The gripper of our pallet robot hangs on a square-cut neck tube that ends on a wide plate. The tube alone would let the plate rock, so each side gets a brace. That's two a robot, 120 a year.

Measure from the wrist axis, x along the neck, heights from the plate's middle. The neck is 100 mm wide and 50 mm high, with corners rounded to 8 mm, its middle 9 mm up. The plate's rear face is at x = 290; it is 420 mm wide and 80 mm high. Hoses hang round the wrist and sweep a circle of 165 mm radius, which must stay free. The neck and both braces together carry 260 N m of downward bending at the plate, and 780 N m when a pallet sticks in the mould. A saddle for two air tubes screws to the brace with two M6, 36 mm apart.

The load bends the fork downward, so the brace stands on edge. At 76 mm high and 5 mm thick it is (76 / 5)² = 231 times stiffer that way than lying flat.

It starts on the neck's side at x = 170, which is 177 mm from the wrist axis and so outside the hoses' circle. It ends on the plate 202 mm from the centreline, 8 mm short of the plate's edge, to leave room for the weld. Between those points it is 194 mm long.

The height tapers from 76 mm at the plate to 46 mm at the neck. Both are 4 mm less than what they meet. That leaves 2 mm above and 2 mm below, too little for a fillet weld, so the welds run up the ends. Cut square, each end touches with its front edge only and opens toward the rear, to 3 mm at the neck and 4 mm at the plate; the weld fills that gap over the full height. At the neck's rounded corners the top and bottom 6 mm of the end stand up to 2.7 mm further off, and the weld fills that too. The slim end also sits 9 mm higher, in line with the neck.

It is laser-cut from S235 and needs no bend. The two M6 threads are tapped straight into the 5 mm, 65 mm from the neck end. Both sides use the same piece, so either can take the saddle.

The model, in FreeCAD:

```python
"""Fork brace, drawn lying flat: x runs along it from the neck end to the plate, y is the height from the plate's middle, z the thickness."""

import math
import FreeCAD as App
import Part
from FreeCAD import Vector

FORK_FLANGE_Z = 1362
NECK_WIDE, NECK_HIGH = 100, 50
PROFILE_WIDE, PROFILE_HIGH = 40, 80  # 40 x 80, slot 8
BEAM_X = 320
BEAM_Z = 1328
FORK_PLATE_THICK = 10
NECK_END = BEAM_X - PROFILE_WIDE / 2 - FORK_PLATE_THICK
NECK_Z = FORK_FLANGE_Z - NECK_HIGH / 2
BRACE_T, BRACE_FROM, BRACE_TO = 5, (170, NECK_WIDE / 2), (NECK_END, 202)  # they start outside the circle of the hanging lines
BRACE_L = math.dist(BRACE_FROM, BRACE_TO)
SADDLE_AT, SADDLE_Z, SADDLE_SCREW_PITCH = 65, 6, 36  # holds two tubes on the near brace


def about(size, middle=0):
    return middle - size / 2, middle + size / 2


SADDLE_SCREWS = [(SADDLE_AT, y) for y in about(SADDLE_SCREW_PITCH, SADDLE_Z)]

(low, high), (bottom, top) = about(NECK_HIGH - 4, NECK_Z - BEAM_Z), about(PROFILE_HIGH - 4)
corners = [(0, low), (BRACE_L, bottom), (BRACE_L, top), (0, high)]
outline = Part.makePolygon([Vector(x, y, 0) for x, y in corners + corners[:1]])
brace = Part.Face(outline).extrude(Vector(0, 0, BRACE_T))
holes = [Part.makeCylinder(6 / 2, BRACE_T + 2, Vector(x, y, -1)) for x, y in SADDLE_SCREWS]
brace = brace.cut(holes)

result = brace
Part.show(result)
```
